- In a wire feeder's case, keeps the operator's hands and loose wire, on the left, away from leads and gas valve, on the right.
- Datum: the case's centre line, front face and underside; x right, y to the rear, z up.
- The wire drive's plate reaches x = −58, y = 205 and z = 111; its motor runs on to the right below z = 89. Its foot, 3 mm thick on the floor, spans x = −98 to −18 and reaches y = 210. The drive goes in first, from above.
- Front wall: inner face at y = 1.5, with a 20 mm lip along its top, underside at z = 283. 4.2 mm tapping screws come through it at x = −73, z = 116 and 264.
- The rear wall's inner face is at y = 238.5, and its lip begins at y = 220.
- The cover's underside is at z = 284.5; one 4.2 mm tapping screw comes down at x = −35, y = 176.
- It goes in from above, after both walls are fixed.
- No load but a hand's push.
- 200 a year.

The way in decides this shape. The front wall's lip overhangs 20 mm, so the sheet must come down behind it and then slide forward. It is 196 mm long: set back by 20 mm, its end is at y = 217.5, just clear of the rear lip at 220.

Slid forward, it ends at y = 197.5. That leaves 41 mm open to the rear wall, enough for a flat hand or loose wire to pass. So the rear wall's designer is asked for an upright angle of the same sheet, from z = 6 to 278 and 46 mm deep, with its 20 mm foot turned right; it then laps the partition's left face by 5 mm and, lower down, runs 12.5 mm past the end of the drive's plate. It would stop the drive's foot on the way down, so it must be screwed on after the drive and before the partition: two 4.2 mm tapping screws from outside, at x = −36, z = 40 and 200. Until the rear wall has this angle, the gap stays open.

It stands at x = −47, 11 mm beside the drive plate, and ends at z = 102, 13 mm above the motor. At the front its top is 6 mm lower, to slip under the lip.

It is 1.5 mm DC01, laser-cut, with two bends. The front flange turns left and is 36 mm wide, to reach the screws at x = −73. The top flange turns right, 20 mm wide, and starts 22 mm from the front, behind the lip. The two flanges stiffen the sheet against a push.

The tapping screws cut a thread but can't drill plain sheet, so it has three 3.3 mm holes: two in the front flange at x = −73, z = 116 and 264, and one in the top flange at x = −35, y = 176.

The part in OpenSCAD (millimetres):

```openscad
// Feeder partition.
// Parts the wire's room from the leads and the valve. x runs to the rear, y up and z to the right, from the point x = -47, y = 1.5, z = 102 of the case; the front flange points to the left, the top flange to the right.

$fn = 96;
eps = 0.01;

BEAM_H = 50;
BEAM_Z = 708;
SHELF_T = 2;
RISER_H = 40;
SHELF_Z = BEAM_Z + BEAM_H + RISER_H + SHELF_T;
SHEET = 1.5;
LIP = 20;
FEEDER_H = 286;
FEEDER_Z = SHELF_Z;
PARTITION_Z = 902;
PARTITION_L = 196;
PARTITION_FLANGE = 36;
PARTITION_X = -47;
PARTITION_SCREW_X = -73;
PARTITION_SCREWS = [916, 1064];
TAPPING_PILOT = 3.3;

length = PARTITION_L;
high = FEEDER_Z + FEEDER_H - SHEET - PARTITION_Z;
top = 2 * SHEET;

// A flange that leaves the sheet along +x and bends up to +y, extruded along z; the inner radius is t.
module flange(width, t, straight) {
    step = 90 / 24;
    linear_extrude(width)
        polygon([
            [-eps, 0],
            for (a = [-24:0]) 2 * t * [cos(a * step), 1 + sin(a * step)],
            [2 * t, 2 * t + straight],
            [t, 2 * t + straight],
            for (a = [0:-1:-24]) [t * cos(a * step), 2 * t + t * sin(a * step)],
            [-eps, t]
        ]);
}

// A drilled hole along +z from the face at z = 0.
module drill(d, depth) {
    translate([0, 0, -0.6])
        cylinder(d = d, h = depth + 1.2);
}

// For the 4.2 mm tapping screws: two through the front wall into the front flange, one through the cover into the top flange
module holes() {
    for (z = PARTITION_SCREWS)
        translate([0, z - PARTITION_Z, PARTITION_SCREW_X - PARTITION_X])
            rotate([0, 90, 0])
                drill(TAPPING_PILOT, SHEET);
    translate([length - 20 - SHEET, high, 12])
        rotate([90, 0, 0])
            drill(TAPPING_PILOT, SHEET);
}

module feeder_partition() {
    difference() {
        union() {
            linear_extrude(SHEET)
                polygon([
                    [top, 0], [length, 0], [length, high - top],
                    [LIP + 2, high - top], [LIP + 2, high - 6], [top, high - 6]
                ]);
            // front flange
            translate([top, high - 6, SHEET])
                rotate([90, 180, 0])
                    flange(high - 6, SHEET, PARTITION_FLANGE - top);
            // top flange
            translate([LIP + 2, high - top, 0])
                rotate([90, 0, 90])
                    flange(length - LIP - 2, SHEET, LIP - top);
        }
        holes();
    }
}

feeder_partition();
```
